We need 3,000 a year of the nut that sets a lathe tool's centre height. It runs on a fixed, upright M12 × 1.25 stud on the tool holder and rests on the flat top of the tool post, so turning it raises or lowers the holder.

Measured from the stud's axis, the post's top begins 10 mm to the rear, and the nut must lap it by at least 4 mm. The holder's front face is 18 mm forward. The nearest clamping screw is 12 mm in diameter, with its axis 32 mm away.

An 18 mm wave washer and a lock nut bear on top, tightened to 15 N m while the nut is held by hand. Height available for the nut is 13 mm.

Oily fingers must lift 3 kg with it and set height to 0.05 mm. Should the holder slip, the post's edge pushes up on it with 5 kN.

Reach over the post sets the diameter. At 36 mm, less a 1 mm chamfer, the flat underside laps the post by 7 mm. The rim comes level with the holder's front and stays 8 mm clear of the nearest screw. A 0.05 mm change is then 4.5 mm of movement at the rim, easy to judge by hand.

The slip load bends the nut with 5 kN × 10 mm = 50 N m. Across the bore, an 8 mm thickness gives about 205 MPa, below the 300 MPa or more at which drawn free-cutting steel yields. That steel suits a part that is all turning, knurling and threading.

The underside and thread are cut in one chucking, so the nut sits square on the post. A diamond knurl, 0.3 mm deep with 80 teeth, gives oily fingers a grip; whether they can hold it while the lock nut is tightened is to be tested. Chamfers on both rims keep the knurl's ends off the faces, and both thread mouths are countersunk to 13 mm. The nut is blackened against rust.

The model, in CadQuery:

```python
"""Height nut."""

from math import sqrt
import cadquery as cq

THREAD = 12
COUNTERSINK = 13
NUT_D = 36
NUT_HEIGHT = 8
NUT_CHAMFER = 1
KNURL_TEETH, KNURL_DEPTH, KNURL_HELIX = 80, 0.3, 30  # diamond knurl, DIN 82 RGE 1.2

nut = (
    cq.Workplane("XY")
    .circle(NUT_D / 2)
    .extrude(NUT_HEIGHT)
    .faces("|Z")
    .edges()
    .chamfer(NUT_CHAMFER)
    .faces(">Z")
    .workplane()
    .hole(THREAD)
    .edges(cq.selectors.RadiusNthSelector(0))
    .chamfer((COUNTERSINK - THREAD) / 2)
)

vee = KNURL_DEPTH * sqrt(2)  # the knurl: vee grooves of both hands
for helix in (KNURL_HELIX, -KNURL_HELIX):
    groove = (
        cq.Workplane("XY")
        .box(vee, vee, NUT_HEIGHT)
        .rotate((0, 0, 0), (0, 0, 1), 45)
        .rotate((0, 0, 0), (1, 0, 0), helix)
        .val()
    )
    grooves = (
        cq.Workplane("XY", origin=(0, 0, NUT_HEIGHT / 2))
        .polarArray(NUT_D / 2, 0, 360, KNURL_TEETH)
        .eachpoint(lambda loc: groove.moved(loc), useLocalCoordinates=True)
    )
    nut = nut.cut(grooves)

result = nut
```
